A therapy glove's air hose plugs into a table unit. There is no emergency stop, so pulling this plug is how a person gets free: it must come out by hand, yet never creep out under pressure.

The unit's port is a smooth round hole, 7.4 mm wide and 11 mm deep. A latch 1.2 mm thick has its middle 3 mm inside the mouth and closes to a 6 mm opening. The hose is silicone, 3 mm bore and 6 mm outside. Air runs from -55 to +105 kPa, and the passage must be 1.8 mm or more. It is plugged in daily, at any angle of turn. We build 30,000 gloves a year, with one plug each.

Pressure pushes on the port's 43 mm² with only 4.5 N, so the latch has little to hold and the seal can be a single O-ring.

The nose is 7.1 mm thick and 10 mm long, with a chamfered tip. Its latch groove has the middle of its floor 3 mm from the flange. With a floor 1.6 mm wide and 5.7 mm across, it clears the closed latch. Being round, it works at any angle. The closed latch reaches 0.55 mm behind the nose on each side, and a straight pull couldn't spread it with a square wall: the plug might stay locked when a person needs to get free. So the groove's wall toward the tip slopes at 45°, from 5.7 mm across to 7.1 over a length of 0.7 mm, and turns the pull into a push that spreads the latch. The release by hand, and the hold against 4.5 N, must still be tested in the unit's latch.

Further in, a groove 2 mm wide and 5 mm across takes an O-ring of 5 × 1.5 mm. The port leaves it 1.2 mm, a squeeze of 20%. The grip is 8 mm thick and ends in a 10 mm flange, which stops at the port's mouth and gives the fingers an edge to push on. For pulling, the flange gives no edge, and fingers could slip off a smooth grip. So the grip has a rim 12 mm across and 2 mm thick at its hose end. It is 16 mm long, which leaves 12 mm for the fingers between rim and flange; a length of 10 mm would leave only 6.

The hose goes on a barb with a 4.1 mm ridge and a 3.5 mm shank. It is a PP moulding, parted along its axis. One tapered core, drawn from the nose, leaves a bore from 2.8 mm down to 1.9.

The model, in build123d:

```python
"""Hose plug. X = 0 is the barb's shoulder, where the hose ends; the nose points to +X, and the port's mouth is at X = 16."""

from build123d import *

BARB_L = 5.5
BARB_D = 4.1
BARB_SHANK_D = 3.5
BARB_TIP_D = 2.8
BARB_BORE = 2.1
GRIP_D, GRIP_L, NOSE_D, NOSE_L = 10, 16, 7.1, 10
RIM_D, RIM_L = 12, 2  # at the grip's hose end, for the fingers to pull on
ORING_BORE = 5
GROOVE_W = 2
GROOVE_X = 23
LATCH_D, LATCH_W, LATCH_X = 5.7, 1.6, 19  # the floor of the groove for the port's latch; the wall toward the tip slopes at 45 degrees, so that a pull spreads the latch
BARB = [(0, BARB_SHANK_D / 2), (BARB_L / 2, BARB_SHANK_D / 2), (BARB_L / 2, BARB_D / 2), (BARB_L, BARB_TIP_D / 2)]


def make_turned(profile):
    """A solid of revolution about X from (x, radius), closed on the axis at both ends."""
    with BuildPart() as turned:
        with BuildSketch():
            Polygon((profile[0][0], 0), *profile, (profile[-1][0], 0), align=None)
        revolve(axis=Axis.X)
    return turned.part


def hose_plug_bore():
    return [(-BARB_L, BARB_BORE / 2 - 0.1), (1, BARB_BORE / 2), (2.5, BARB_BORE / 2 + 0.2), (GRIP_L + NOSE_L, BARB_BORE / 2 + 0.35)]


groove, nose, tip = ORING_BORE / 2, NOSE_D / 2, GRIP_L + NOSE_L
outside = make_turned([*((-x, r) for x, r in BARB[::-1]), (0, RIM_D / 2), (RIM_L, RIM_D / 2), (RIM_L, GRIP_D / 2 - 1), (GRIP_L - 2, GRIP_D / 2 - 1), (GRIP_L - 1.5, GRIP_D / 2), (GRIP_L, GRIP_D / 2), (GRIP_L, nose),
                       (LATCH_X - LATCH_W / 2, nose), (LATCH_X - LATCH_W / 2, LATCH_D / 2), (LATCH_X + LATCH_W / 2, LATCH_D / 2), (LATCH_X + LATCH_W / 2 + nose - LATCH_D / 2, nose),
                       (GROOVE_X - GROOVE_W / 2, nose), (GROOVE_X - GROOVE_W / 2, groove), (GROOVE_X + GROOVE_W / 2, groove), (GROOVE_X + GROOVE_W / 2, nose),
                       (tip - 1, nose), (tip, nose - 0.6)])
bore = make_turned(hose_plug_bore())
with BuildPart() as plug:
    add(outside)
    add(bore, mode=Mode.SUBTRACT)

result = plug.part
```
